- Holds a mower wheel's axle, bearings, seal and gearmotor in the side wall of a sealed plastic tub.
- Datum: the gearbox's face; z runs outward along the axle.
- Gearbox: pilot 27.9 across and 2 long, four M3 threads on a 31 mm square.
- Bearings: 12 x 28 x 8 from z 2.3; 12 x 24 x 6 from z 23. Lip seal 12 x 22 x 7 from z 29.5.
- Axle: 12 mm, with a 15 mm collar between the bearings.
- Tub: seat face at z 16, hole of 56 mm with an O-ring at its mouth, four pilots for 3.9 mm screws on a 55 mm square.
- The wheel's hub begins at z 40.
- Worst load: 265 N across the axle at z 52, which puts 615 N on the outer bearing and 350 N on the inner.
- Rain and wet grass outside; the tub's inside stays dry.
- 60,000 a year.

Three seats must share one axis, and pressed bearing rings must stay tight for years. A moulded seat would creep, so the pod is die-cast in A380 and the seats are bored. Their diameters fall outward, 28, 24 and 22 mm, so one holding reaches all three from the gearbox side. The 28 mm bore also takes the gearbox's pilot and lines it up with the axle.

A flange 66 mm square and 3 mm thick lies on the tub's face and closes the O-ring. Behind it a spigot of 55.5 mm enters the hole. The kerb load tips the flange with 265 x 36 = 9.5 N m, about 80 N on each of the two far screws.

The spigot is hollow toward the wheel, which keeps most of the casting's walls between 2 and 4 mm; four ribs brace the bearing tube. That hollow gets wet, so each M3 hole has a small O-ring seat on the gearbox side. The nose ends at z 38, clear of the hub.

The four ribs are of one size and stand at 0, 90, 180 and 270 degrees. The program places them with `add`, because `loft` does not repeat over `PolarLocations` and would leave the tube with only one rib, the one toward +x.

The part in CadQuery (millimetres):

```python
"""Drive pod."""

import math
import cadquery as cq

HOUSING_HOLE = 4.4
SMALL_HOLE = 3.4
PIN_SEAL_SEAT = (5.3, 0.8)
WALL = 3
GEARBOX_Y = 100
GEARBOX_HOLES = 31  # the hole square of NEMA 17; the gearbox's pilot is ordered to suit the pod
BEARING, OUTER_BEARING = (12, 28, 8), (12, 24, 6)  # 6001 and 6901
BEARING_Z = (2.3, 23)
SEAL_Z, SEAL_D, SEAL_W = 29.5, 22, 7  # DIN 3760 12 x 22 x 7
POD_NOSE, SEAT_PRESS = 38, 0.01  # the three seats are bored M7
SEAT_Y, SEAT_D = 116, 56
POD_SCREWS = 55


def section(corners):
    """Half a section (r, z), turned about z."""
    return cq.Workplane("XZ").polyline(corners).close().revolve(360, (0, 0), (0, 1))


def cone(d, root, tip, draft):
    """A boss or core pin along z: d across at its tip, wider at its root by the draft."""
    wide = d / 2 + abs(tip - root) * math.tan(math.radians(draft))
    return section([(0, tip), (d / 2, tip), (wide, root), (0, root)])


POD_SEATS = [  # diameter, from, to
    (BEARING[1] - SEAT_PRESS, 0.5, BEARING_Z[0] + BEARING[2]),
    (OUTER_BEARING[1] - SEAT_PRESS, BEARING_Z[1], BEARING_Z[1] + OUTER_BEARING[2]),
    (SEAL_D - SEAT_PRESS, SEAL_Z, SEAL_Z + SEAL_W),
]

face, nose = SEAT_Y - GEARBOX_Y, POD_NOSE
(big, mouth, step), (small, start, shoulder), (seal, seal_start, lip) = [(d / 2, z0, z1) for d, z0, z1 in POD_SEATS]

pod = (
    cq.Workplane("XY", origin=(0, 0, face))
    .box(POD_SCREWS + 11, POD_SCREWS + 11, WALL, centered=(True, True, False))
    .edges("|Z")
    .fillet(5.5)
    .union(cone(SEAT_D - 0.5, face, 0, 0.6))
    .cut(cone(SEAT_D - 5.4, face + WALL, WALL, 1.5))
    .union(section([(0, WALL), (big + 2.9, WALL), (big + 2.6, step), (small + 3, start), (small + 2.6, nose), (0, nose)]))
)

# ribs
rib = (
    cq.Workplane("XY", origin=(small + 2, 0, WALL))
    .rect(13.4, 2.6, centered=(False, True))
    .workplane(offset=face)
    .rect(13, 2.2, centered=(False, True))
    .workplane(offset=nose - 4 - face - WALL)
    .rect(1.6, 1.8, centered=(False, True))
    .loft(ruled=True)
)
for angle in (0, 90, 180, 270):
    pod = pod.union(rib.rotate((0, 0, 0), (0, 0, 1), angle))

pod = pod.cut(
    section([
        (0, 0), (big + 0.3, 0), (big, mouth), (big, step), (big - 1.1, step),
        (small + 0.3, start - 0.5), (small, start), (small, shoulder), (seal + 0.3, shoulder),
        (seal, seal_start), (seal, lip), (seal - 2.5, lip), (seal - 2.6, nose), (0, nose),
    ])
)

result = (
    pod.faces("<Z")
    .workplane(origin=(0, 0, 0))
    .rarray(GEARBOX_HOLES, GEARBOX_HOLES, 2, 2)
    .cboreHole(SMALL_HOLE, *PIN_SEAL_SEAT, depth=WALL)
    .faces(">Z")
    .workplane(origin=(0, 0, 0))
    .rarray(POD_SCREWS, POD_SCREWS, 2, 2)
    .hole(HOUSING_HOLE)
)
```
